Three of these carry the magnets of a servo motor's rotor, end to end along 93 mm of shaft, 18,000 a year. Each holds eight arc magnets, 38° wide, 31 long and with an inner radius of 13.82, and closes their steady flux; the three rows must stand at −5°, 0° and +5°, with one part number for all. The shaft seat is 16.98 js6, with a single 5 mm key that reaches out to radius 9.6 and only 7 mm into the two outer pieces. Each piece passes on a third of the 11.76 N m peak, at up to 4,500 rpm, and must go on cold.

The flux in the core is steady, so it needs no thin sheets. Pressed and sintered steel gives the whole profile in one stroke, and only the bore is reamed afterwards, to 17 H6. On the 16.98 seat that leaves 0.015 to 0.037 of play, enough to slide on cold with adhesive.

Three keyways make one part serve all rows. They stand 130° to either side of the first. The eight ribs repeat every 45°, so 130° is three pitches less 5°, and choosing a keyway chooses the row's angle. North and south alternate, though, and three is odd: magnets placed alike from the first keyway would face opposite poles in the next row. So they are glued on once the pieces are on the shaft, like poles in line but for the 5° steps.

The keyways are 5.05 wide and 1.2 deep, which clears the key by 0.1 at the top. In an outer piece the key presses with 3,920 / 9 = 435 N on about 4.5 mm of straight flank, near 80 MPa, which this steel bears without help from the adhesive.

Outside, eight ribs 1.5 wide and 1 high stand in the gaps between the magnets, place them and take their torque.

The part in CadQuery (millimetres):

```python
"""Rotor core."""

import math
import cadquery as cq

TEETH = 12
CORE_L = 93
POLES, ROWS = 8, 3
SKEW = 360 / math.lcm(TEETH, POLES) / ROWS  # each row is turned by a third of the cogging pitch, which cancels the cogging
ROW_TURNS = [(row - 1) * SKEW for row in range(ROWS)]
ROW_L = CORE_L / ROWS
CORE_BORE = 17
SHAFT_KEY_W = 5
KEYWAY_DEPTH = 1.2
KEYWAY_PLAY = 0.05
KEYWAY_ANGLES = [90 + (row - 1) * 3 * 360 / POLES - turn for row, turn in enumerate(ROW_TURNS)]  # each core has three keyways, one for each row
ROTOR_CORE_D = 27.6
KEY_W, KEY_H, CORE_CHAMFER = 1.5, 1, 0.5


def rounded_bar(radius, depth, width, angle):
    """A bar as long as the core, centred at a radius and turned about Z."""
    return (
        cq.Workplane("XY")
        .box(depth, width, ROW_L, centered=(True, True, False))
        .edges("|Z")
        .fillet(0.3)
        .translate((radius, 0, 0))
        .rotate((0, 0, 0), (0, 0, 1), angle)
    )


def rotor_core_blank():
    """Eight keys stand between the magnets, place them and carry their torque."""
    blank = cq.Workplane("XY").circle(ROTOR_CORE_D / 2).extrude(ROW_L)
    for pole in range(POLES):
        blank = blank.union(rounded_bar(ROTOR_CORE_D / 2, 2 * KEY_H, KEY_W, (pole + 0.5) * 360 / POLES))
    return blank


def rotor_core_bore(diameter):
    """The bore with a chamfer at both ends."""
    bore, edge = diameter / 2, CORE_CHAMFER
    return (
        cq.Workplane("XZ")
        .polyline([(0, 0), (bore + edge, 0), (bore, edge), (bore, ROW_L - edge), (bore + edge, ROW_L), (0, ROW_L)])
        .close()
        .revolve(360, (0, 0, 0), (0, 1, 0))
    )


core = rotor_core_blank().cut(rotor_core_bore(CORE_BORE))
for angle in KEYWAY_ANGLES:
    core = core.cut(rounded_bar(CORE_BORE / 2, 2 * KEYWAY_DEPTH, SHAFT_KEY_W + KEYWAY_PLAY, angle))

result = core
```
